- Four of these carry a robot's upper body on its base and leave a gap all round for a laser scanner.
- The base deck is 3 mm steel, top at z 190. The body floor is 4 mm steel, underside at z 240. Both have 6.6 holes at (±120, -55) and (±130, 100), measured from the robot's centre.
- The scanner sits at (0, -150) and looks 240 degrees round the front. Anything up to 40 in diameter at these places stays out of its view.
- The body with its load weighs about 30 kg. Someone may push it with 30 N, 710 above the deck.
- Fitters take the body off for repairs.
- 8,000 a year, used indoors.

Weight puts about 75 N on each spacer. The push adds 30 × 710 / 155 / 2 = 69 N fore and aft. Strength is therefore no issue; the joint's screws decide the size.

Each end has an M6 thread 14 deep, enough for 12 mm of engagement, or twice the diameter, which suits aluminium threads that are undone for repairs. The drilled holes are 19 deep and leave the middle solid.

A diameter of 16 leaves 5 mm of wall round the thread. After the 1 mm chamfer the end is still 14 across, a sound seat round a 6.6 hole.

Round 6061 bar is sawn, then faced, drilled and tapped from both ends. The facing sets the length of 50, on which the level of the body depends. Aluminium needs no plating indoors.

CAD program (CadQuery, mm):

```python
"""Spacer, drawn upright on its own axis; z 0 here is the top of the base deck, z 190 in the robot."""

import math
import cadquery as cq

SPACER_H = 50
SPACER_D = 16


def tan(angle):
    return math.tan(math.radians(angle))


TAP_DEPTH = 14
DRILL_DEPTH = 19
END_CHAMFER = 1
PITCH = {3: 0.5, 4: 0.7, 5: 0.8, 6: 1, 10: 1.5, 16: 1, 22: 1}


def tapped(d, depth=TAP_DEPTH, drilled=DRILL_DEPTH):
    """The cutter for a blind tapped hole under the XY plane: thread, tap drill and its point."""
    r = (d - PITCH[d]) / 2
    return (
        cq.Workplane("XZ")
        .polyline([(0, 0), (0, -drilled - r * tan(20)), (r, -drilled), (r, -depth), (d / 2, -depth), (d / 2, 0)])
        .close()
        .revolve(360, (0, 0), (0, 1))
    )


hole = tapped(6)

spacer = (
    cq.Workplane("XY")
    .circle(SPACER_D / 2)
    .extrude(SPACER_H)
    .edges("%CIRCLE")
    .chamfer(END_CHAMFER)
    .cut(hole.translate((0, 0, SPACER_H)))
    .cut(hole.mirror("XY"))
)

result = spacer
```
